At each corner of a sheet-clad cabinet a post joins the floor rail to the top rail, and two wall panels meet on its outer face.

Requirements:
- The rails are 40 mm deep and 746 mm apart; the post is welded between them, flush outside.
- The panels' joint runs up the middle of the post's outer face. The panels' M5 screws lie 20 mm either side of that line, at 60, 356 and 722 mm above the post's lower end.
- One of the four posts also stands beside a door. There the panel has four more M5 screws, at 102, 162, 542 and 602 mm, on the line nearer the middle of the wall.
- Compression up to 800 N, from a loaded table and a robot arm at full stretch.
- The panels come off for service.
- 480 a year.

The panel joint sizes this post, not the load. Two screw lines 40 mm apart need flat wall around them. A 40 mm tube would have its edges right on the screws, so I take 60 x 40, which leaves 10 mm outside each line. The 40 mm depth matches the rails.

With a 1.5 mm wall the section is about 283 mm², or 262 beside a pair of holes. 800 N then makes 3 MPa. S235 box tube, sawn square at 746 mm, is plenty.

The panels come off repeatedly and the wall is too thin to tap, so every screw gets a rivet nut in a 7 mm hole. All four posts are drilled alike with ten holes, including the four at the door, although only one post gets nuts there. That keeps one part and one drilling jig. The holes are made after welding, so they follow the frame as it really stands.

The part in build123d (millimetres):

```python
"""Post. All four are drilled alike; only the one at the door's hinges gets nuts in the last four holes.

It lies along x, with its origin at mid-length, 373 above the lower end; +x is up, and the outer face looks toward +z.
"""

from types import SimpleNamespace as Sizes
from build123d import *

CLEAR = {2.5: 2.9, 3: 3.4, 4: 4.5, 5: 5.5, 6: 6.6, 8: 9, 10: 11}
FRAME_X = 624
FRAME_LOW = 88
FRAME_TOP = 914
SECTION = 40
SECTION_R = 4
POST_W = 60
LIGHT_WALL = 1.5
INNER_Z = (FRAME_LOW + SECTION, FRAME_TOP - SECTION)
RIVET_NUT, SLEEVE = (7, 11.5), 16  # the rivet nut's hole and length; the post has no sleeves
POST_SCREW_X = 20
POST_SCREW_Z = (188, 484, 850)
TOP_SCREW_X, TOP_SCREW_Z, LOW_SCREW_X, LOW_SCREW_Z = (-432, -170, 170), 890, (-432, -150, 150, 432), 108
DECK_SCREW, FLOOR_SCREW_X = (600, 350), (-380, 0, 380)
SHELF_BOLT = 10
DOOR_Z = 500
HINGE_Z = 220
HINGE_SCREW_Z = [DOOR_Z + k * HINGE_Z + z for k in (-1, 1) for z in (-50, 10)]
CRADLE = Sizes(w=120, h=220, d=58, lip=50, t=2, holes=80)
BACKPLATE = (460, 2)
BACKPLATE_X = -100
CONTROLLER_HOLES = 394
BRACKET_FOOT_X = (500, 555)
LIGHT_X = 420
LIGHT_BRACKET = Sizes(t=4, low=825, foot=104, waist=70, head=132, flange=(80, 82), rail_holes=96, frame_holes=40)
UNDER = (Align.CENTER, Align.CENTER, Align.MAX)


def drilled(d, depth):
    Cylinder(d / 2, depth, align=UNDER, mode=Mode.SUBTRACT)


def facing_down(z):
    return Location((0, 0, z), (180, 0, 0))


def box_section(w, h, wall, centre):
    with BuildSketch(Plane.YZ) as sketch, Locations(centre):
        RectangleRounded(w, h, SECTION_R)
        RectangleRounded(w - 2 * wall, h - 2 * wall, SECTION_R - wall, mode=Mode.SUBTRACT)
    return sketch.sketch


def wall_seats(side, spots):
    """Places on one wall of a tube that lies along x; spots are (along, across)."""
    turn = {"top": 0, "outer": 90, "under": 180, "inner": -90}[side]
    return [Rot(turn, 0, 0) * Pos(x, y, SECTION / 2) for x, y in spots]


TOP_RAIL_Z, LOW_RAIL_Z = FRAME_TOP - SECTION / 2, FRAME_LOW + SECTION / 2
POST_LENGTH, POST_MIDDLE = INNER_Z[1] - INNER_Z[0], sum(INNER_Z) / 2
BACKPLATE_SCREW_X = [BACKPLATE_X + way * (BACKPLATE[0] / 2 - 20) for way in (-1, 1)]
LIGHT_SCREW_X = [LIGHT_X + way * LIGHT_BRACKET.frame_holes / 2 for way in (-1, 1)]
DECK_SIDE_X = [0] + [way * x for way in (-1, 1) for x in BRACKET_FOOT_X]
DECK_NUTS = wall_seats("top", [(way * DECK_SCREW[1], FRAME_X - SECTION / 2 - DECK_SCREW[0]) for way in (-1, 1)])
BACKPLATE_NUTS = wall_seats("inner", [(x, 0) for x in BACKPLATE_SCREW_X])
HINGE_NUTS = wall_seats("top", [(z - POST_MIDDLE, -POST_SCREW_X) for z in HINGE_SCREW_Z])
RIVET_NUTS = {
    "Top rail": wall_seats("outer", [(x, TOP_SCREW_Z - TOP_RAIL_Z) for x in (*TOP_SCREW_X, *LIGHT_SCREW_X)]) + wall_seats("top", [(x, 0) for x in DECK_SIDE_X]) + BACKPLATE_NUTS,
    "Low rail": wall_seats("outer", [(x, LOW_SCREW_Z - LOW_RAIL_Z) for x in LOW_SCREW_X]) + wall_seats("under", [(x, 0) for x in FLOOR_SCREW_X]) + BACKPLATE_NUTS,
    "Top cross rail": DECK_NUTS,
    "Far top rail": DECK_NUTS + wall_seats("outer", [(way * CRADLE.holes / 2, TOP_SCREW_Z - TOP_RAIL_Z) for way in (-1, 1)]),
    "Low cross rail": wall_seats("under", [(0, 0)]),
    "Far low rail": wall_seats("under", [(0, 0)]),
    "Bearer": wall_seats("top", [(way * CONTROLLER_HOLES / 2, 0) for way in (-1, 1)]),
    "Post": wall_seats("top", [(z - POST_MIDDLE, way * POST_SCREW_X) for z in POST_SCREW_Z for way in (-1, 1)])}
width = POST_W
wall = LIGHT_WALL
half_length = POST_LENGTH / 2
nuts = RIVET_NUTS["Post"] + HINGE_NUTS
bolts = ()
height = SECTION
centre = (0, 0)

with BuildPart() as part:
    extrude(box_section(width, height, wall, centre), half_length, both=True)
    for seats, d in ((nuts, RIVET_NUT[0]), (bolts, CLEAR[SHELF_BOLT]), ([at * facing_down(-max(width, height)) for at in bolts], SLEEVE + 0.5)):
        if seats:
            with Locations(seats):
                drilled(d, wall + 1)

result = part.part
```
